This piece closes a micro servo from below, carries its control board and helps to clamp its lead. We need 100,000 a year, translucent, for dry rooms. All mm; z up from the servo's underside, x from mid-body toward the lead.

- Middle housing: meets at z 7.9, outline 22.6×12.2. Its long walls have rebates 0.55 deep and 0.6 high, x −8.45 to 6.75.
- Four screws 1.0×18, heads 1.7×0.8, at (±9.9, ±4.65); they thread between z 17.2 and 21.2.
- Motor, x −5.84: 10×8 with flats across x, end at z 2.6, terminals down to z 1.5.
- Board 10×9.8×0.8, rising 28° toward the lead; low edge's underside at x −0.4, z 1.8. Four fingers of the middle housing reach down to 0.05 above its corners and keep it from lifting.
- Lead: five 1.0 cores side by side, crossing x 9.8, z 2.7 at 52° down. A tongue from above, 5.4 wide outside and 6.6 at the wall's inner face, stops 0.375 above their middle.

A two-plate mould in clear ABS suits this open box: walls of 1.05 mm, 0.5 degrees of draft, and every rib in line with the opening.

The underside steps up 2.7 mm at the lead end, so the cores leave beneath the body. A slanted sill in the end wall faces the tongue with 0.75 mm between them, which squeezes the 1.0 mm cores by a quarter. The notch has the tongue's dovetail shape with 0.02 mm of play, so the tongue's edges slide in it and carry the squeeze.

Two pairs of ribs support the board's edges at 28 degrees, and the low pair has a stop. Pointed beads overlap the board by 0.03 mm a side and keep it from rocking.

Screw heads seat at z 2.7 at the lead end and in pockets at z 1.85 at the motor end, so their tips reach 3.5 and 2.65 mm into the threaded zone. Thin laps enter the rebates and cover the seam.

CAD program (CadQuery, mm):

```python
"""Bottom cover."""

import cadquery as cq
from math import atan2, cos, degrees, radians, sin, tan

LENGTH = 22.3  # at the roof
WIDTH = 11.9  # at the roof
DRAFT = 0.5
WALL = 1.05
DECK = 1.2  # gear deck and roof
CORNER_R = 0.4
INSIDE_R = 0.3
LOW_SEAM, HIGH_SEAM, ROOF = 7.9, 17.2, 24.5
DECK_UNDER = HIGH_SEAM - DECK
PLAY = 0.05  # between mouldings, and end float of each gear
# Module, then teeth and shift of the pinion and of the wheel
MESH_1 = (0.15, (11, 0.3), (59, -0.3))
MESH_4 = (0.25, (9, 0.35), (34, -0.25))
CENTRE_EXTRA = 0.02  # added to each centre distance; a pair of teeth stays in touch up to 0.07 more


def centres(mesh):
    module, pinion, wheel = mesh
    return module * sum(teeth / 2 + shift for teeth, shift in (pinion, wheel)) + CENTRE_EXTRA


OUTPUT_X = 4.85
PIN_X = OUTPUT_X - centres(MESH_4)
MOTOR_X = PIN_X - centres(MESH_1)
SOLE_HALF, SOLE_EDGE_R = 8.55, 0.2
MOTOR_STEP, LEAD_STEP = 1.05, 2.7
SLOPE_FOOT, SLOPE_HEAD, SLOPE_X = 0.9, 1.8, 9.2
SCREW_X, SCREW_Y = 9.9, 4.65
SCREW_HEAD = 0.8
SCREW_HOLE_D = 1.1
POST_R = 1.05
POST_SLOT = 1.0  # opens each lower post to the inside, where its wall would not fill
POCKET_D, POCKET_SEAT = 1.8, MOTOR_STEP + SCREW_HEAD  # the heads at the motor end are sunk
POCKET_BOSS_R, POCKET_BOSS_TOP = 1.4, 2.75
SCREWS = [(x, y) for x in (SCREW_X, -SCREW_X) for y in (-SCREW_Y, SCREW_Y)]
LAP_FROM, LAP_TO, LAP_HEIGHT, LAP_THICK = -8.4, 6.7, 0.45, 0.5
MOTOR_D = 10.0
MOTOR_FLATS = 8.0
CAN_LENGTH = 12.0
CRADLE, CRADLE_END, CRADLE_TOP = 0.5, -2.2, 5.9  # pads beside the motor: their thickness, the x where they end, and the height of their top
END_CAP = 1.4
MOTOR_FOOT = DECK_UNDER - CAN_LENGTH - END_CAP  # the end cap's underside, above the sole
RIB_THICK = 1.1
RIB_OFFSET = 2.8
BEAD_TIGHT = 0.03
BOARD_WIDTH = 9.8
BOARD_THICK = 0.8
BOARD_X, BOARD_Z, BOARD_TILT = -0.4, 1.8, 28
BOARD_SEAT, BOARD_STOP, RIB_Y = 1.5, 0.7, 4.2  # ribs under the board's edges
BOARD_BEADS, BOARD_BEAD_R, BOARD_LEAD = (1.6, 5.6), 0.3, 1.0  # x of the beads that grip those edges
EXIT_X, EXIT_ANGLE = 9.8, 52  # where the lead crosses the step, and how steeply
NOTCH_WIDTH, LEAD_GAP = 5.4, 0.75  # the cores are squeezed by a quarter between sill and tongue
DOVETAIL = 0.6
DOVETAIL_PLAY = 0.02
NOSE_X, NOSE_Z = 9.55, 2.3  # carries the notch's sill out to face the tongue


def spread(z):
    """How far the draft has carried the case's walls outward at height z; they are widest at the lower seam."""
    return (ROOF - LOW_SEAM - abs(z - LOW_SEAM)) * tan(radians(DRAFT))


def inner_half_length(z):
    return LENGTH / 2 + spread(z) - WALL


def inner_half_width(z):
    return WIDTH / 2 + spread(z) - WALL


def on_board(along, above=0.0):
    """(x, z) of a point so far up the board and so far above its underside."""
    tilt = radians(BOARD_TILT)
    return BOARD_X + along * cos(tilt) - above * sin(tilt), BOARD_Z + along * sin(tilt) + above * cos(tilt)


def board_level(x, above=0.0):
    """Height at x of a plane so far above the board's underside."""
    tilt = radians(BOARD_TILT)
    return BOARD_Z + (x - BOARD_X) * tan(tilt) + above / cos(tilt)


def hang(outline, top, depth, taper=DRAFT):
    """Drafted solids that hang from height top; a positive taper narrows them downward."""
    solids = []
    for face in outline:
        near = face.outerWire()
        far = near.offset2D(-depth * tan(radians(taper)), "intersection")[0]
        solids.append(cq.Solid.makeLoft([near.moved(cq.Location((0, 0, top))), far.moved(cq.Location((0, 0, top - depth)))]))
    return cq.Workplane(obj=cq.Compound.makeCompound(solids))


def case_outline(z):
    return cq.Sketch().rect(LENGTH + 2 * spread(z), WIDTH + 2 * spread(z)).vertices().fillet(CORNER_R)


def room_outline(z, post_r):
    """The inside of the case, less its four corner posts."""
    return (
        cq.Sketch()
        .rect(2 * inner_half_length(z), 2 * inner_half_width(z))
        .push(SCREWS)
        .circle(post_r, mode="s")
        .reset()
        .clean()
    )


def channel_outline():
    """Ways of the four case screws, each open toward the inside."""
    length = POST_R + WALL / 2
    ways = [cq.Location((x, y, 0), (0, 0, 1), degrees(atan2(-y / SCREW_Y, -x / SCREW_X))) for x, y in SCREWS]
    return (
        cq.Sketch()
        .push(ways)
        .circle(SCREW_HOLE_D / 2 + 2 * PLAY)
        .reset()
        .push([way * cq.Location((length / 2, 0, 0)) for way in ways])
        .rect(length, POST_SLOT)
        .reset()
        .clean()
    )


def motor_seat_outline():
    return (
        cq.Sketch()
        .push([(MOTOR_X, 0)])
        .circle(MOTOR_D / 2 + 2 * PLAY)
        .rect(MOTOR_FLATS, 2 * MOTOR_D, mode="i")
        .reset()
    )


def cradle_outline(z, end):
    """Pads on the side walls, from the corner posts to x = end; the motor's seat is cut through them."""
    middle = (end - SCREW_X) / 2
    return (
        cq.Sketch()
        .push([(middle, -inner_half_width(z)), (middle, inner_half_width(z))])
        .rect(end + SCREW_X, 2 * CRADLE)
        .reset()
    )


def hollow(outline, top, depth, radius=INSIDE_R):
    """A drafted room with its far edges rounded."""
    return hang(outline, top, depth).edges("<Z").fillet(radius)


def dovetail_outline(inner, play):
    """The way through the end wall at the lower seam: it reaches in to x = inner, and within the wall it widens inward."""
    wall, half = inner_half_length(LOW_SEAM), NOTCH_WIDTH / 2
    side = [(inner, half), (wall, half), (wall, half + DOVETAIL), (wall + WALL, half)]
    points = [(x, -y, 0) for x, y in side] + [(x, y, 0) for x, y in side[::-1]]
    outline = cq.Wire.makePolygon([cq.Vector(*p) for p in points], close=True)
    return cq.Sketch().face(outline.offset2D(play, "intersection")[0])


def screw_seat(x):
    return LEAD_STEP if x > 0 else POCKET_SEAT


def bottom_cover_body():
    """The outside of the bottom cover: a drafted block with its sole, two steps and the nose under the lead."""
    steps = (
        cq.Workplane("XZ")
        .polyline([(-LENGTH, 0), (-SOLE_HALF, 0), (-SOLE_HALF, MOTOR_STEP), (-LENGTH, MOTOR_STEP)])
        .close()
        .polyline([(SOLE_HALF, 0), (LENGTH, 0), (LENGTH, LEAD_STEP), (SLOPE_X, LEAD_STEP), (SLOPE_X, SLOPE_HEAD), (SOLE_HALF, SLOPE_FOOT)])
        .close()
        .extrude(WIDTH, both=True)
    )
    nose = (
        cq.Workplane("XZ")
        .polyline([(SLOPE_X, SLOPE_HEAD), (NOSE_X, NOSE_Z), (NOSE_X, LEAD_STEP), (SLOPE_X, LEAD_STEP)])
        .close()
        .extrude((NOTCH_WIDTH + WALL) / 2, both=True)
    )
    body = (
        hang(case_outline(LOW_SEAM), LOW_SEAM, LOW_SEAM)
        .cut(steps)
        .edges("|Y")
        .edges("<Z")
        .fillet(SOLE_EDGE_R)
        .union(nose)
    )
    # Room for the screw heads
    for x, y in SCREWS:
        body = body.cut(cq.Workplane("XY", origin=(x, y, screw_seat(x))).circle(POCKET_D / 2).extrude(-LEAD_STEP))
    return body


# The floor follows the two steps
floor = (
    cq.Workplane("XZ")
    .polyline([(-LENGTH, 0), (WALL - SOLE_HALF, 0), (WALL - SOLE_HALF, MOTOR_STEP + WALL), (-LENGTH, MOTOR_STEP + WALL)])
    .close()
    .polyline([(SOLE_HALF - WALL, 0), (LENGTH, 0), (LENGTH, LEAD_STEP + WALL), (SLOPE_X - WALL, LEAD_STEP + WALL), (SLOPE_X - WALL, SLOPE_HEAD + WALL / 2), (SOLE_HALF - WALL, WALL)])
    .close()
    .extrude(WIDTH, both=True)
)
bosses = cq.Workplane("XY").pushPoints([(x, y) for x, y in SCREWS if x < 0]).circle(POCKET_BOSS_R).extrude(POCKET_BOSS_TOP)
room = (
    hollow(room_outline(LOW_SEAM, POST_R), LOW_SEAM, LOW_SEAM - WALL)
    .cut(hang(cradle_outline(CRADLE_TOP, CRADLE_END), CRADLE_TOP, CRADLE_TOP - WALL, taper=-DRAFT))
    .union(hang(channel_outline(), LOW_SEAM, LOW_SEAM - WALL))
    .union(hang(motor_seat_outline(), LOW_SEAM, LOW_SEAM - WALL))
    .cut(floor)
    .cut(bosses)
    .union(hang(motor_seat_outline(), LOW_SEAM, LOW_SEAM - MOTOR_FOOT + 2 * PLAY))
)

# The notch's sill slants with the lead
sill = (
    cq.Workplane("XY")
    .box(LENGTH, WIDTH, WIDTH, centered=(True, True, False))
    .translate((0, 0, -LEAD_GAP / 2 - WIDTH))
    .rotate((0, 0, 0), (0, 1, 0), EXIT_ANGLE)
    .translate((EXIT_X, 0, LEAD_STEP))
)
notch = hang(dovetail_outline(SOLE_HALF - WALL - PLAY, DOVETAIL_PLAY), LOW_SEAM, LOW_SEAM - SLOPE_HEAD).cut(sill)

# Two pairs carry the board's edges; the low pair has a stop
rib_outline = (
    cq.Sketch()
    .push([(OUTPUT_X + RIB_OFFSET, -RIB_Y - DECK / 2), (OUTPUT_X + RIB_OFFSET, RIB_Y + DECK / 2)])
    .rect(RIB_THICK - 2 * PLAY, DECK)
    .reset()
)
above_board = (
    cq.Workplane("XY")
    .box(LENGTH, LENGTH, LENGTH, centered=(True, True, False))
    .rotate((0, 0, 0), (0, 1, 0), -BOARD_TILT)
    .translate((BOARD_X, 0, BOARD_Z))
)
ribs = hang(rib_outline, LOW_SEAM, LOW_SEAM - WALL, taper=-DRAFT).cut(above_board)
stop, seat = on_board(-PLAY, BOARD_THICK), on_board(BOARD_SEAT)
for offset in (RIB_Y, -RIB_Y - DECK):
    ribs = ribs.union(
        cq.Workplane("XZ")
        .workplane(offset=offset)
        .polyline([(stop[0] - BOARD_STOP, WALL), (seat[0], WALL), seat, on_board(-PLAY), stop, (stop[0] - BOARD_STOP, stop[1])])
        .close()
        .extrude(DECK)
    )
# Pointed beads lead the board in and grip its edges
bead_y = BOARD_WIDTH / 2 + BOARD_BEAD_R - BEAD_TIGHT
for x in BOARD_BEADS:
    top = board_level(x, BOARD_THICK)
    for y in (-bead_y, bead_y):
        ribs = ribs.union(
            cq.Workplane("XZ", origin=(x, y, 0))
            .polyline([(0, WALL), (BOARD_BEAD_R, WALL), (BOARD_BEAD_R, top), (PLAY, top + BOARD_LEAD), (0, top + BOARD_LEAD)])
            .close()
            .revolve(360, (0, 0, 0), (0, 1, 0))
        )

# Laps that enter the middle case
lap_x, lap_y = (LAP_FROM + LAP_TO) / 2, inner_half_width(LOW_SEAM) + LAP_THICK / 2
laps = (
    cq.Workplane("XY", origin=(0, 0, LOW_SEAM))
    .pushPoints([(lap_x, -lap_y), (lap_x, lap_y)])
    .rect(LAP_TO - LAP_FROM, LAP_THICK)
    .extrude(LAP_HEIGHT, taper=2 * DRAFT)
)
screw_holes = cq.Workplane("XY").pushPoints(SCREWS).circle(SCREW_HOLE_D / 2).extrude(LOW_SEAM)
cover = bottom_cover_body().cut(room).cut(notch).union(ribs).union(laps).cut(screw_holes)

result = cover
```
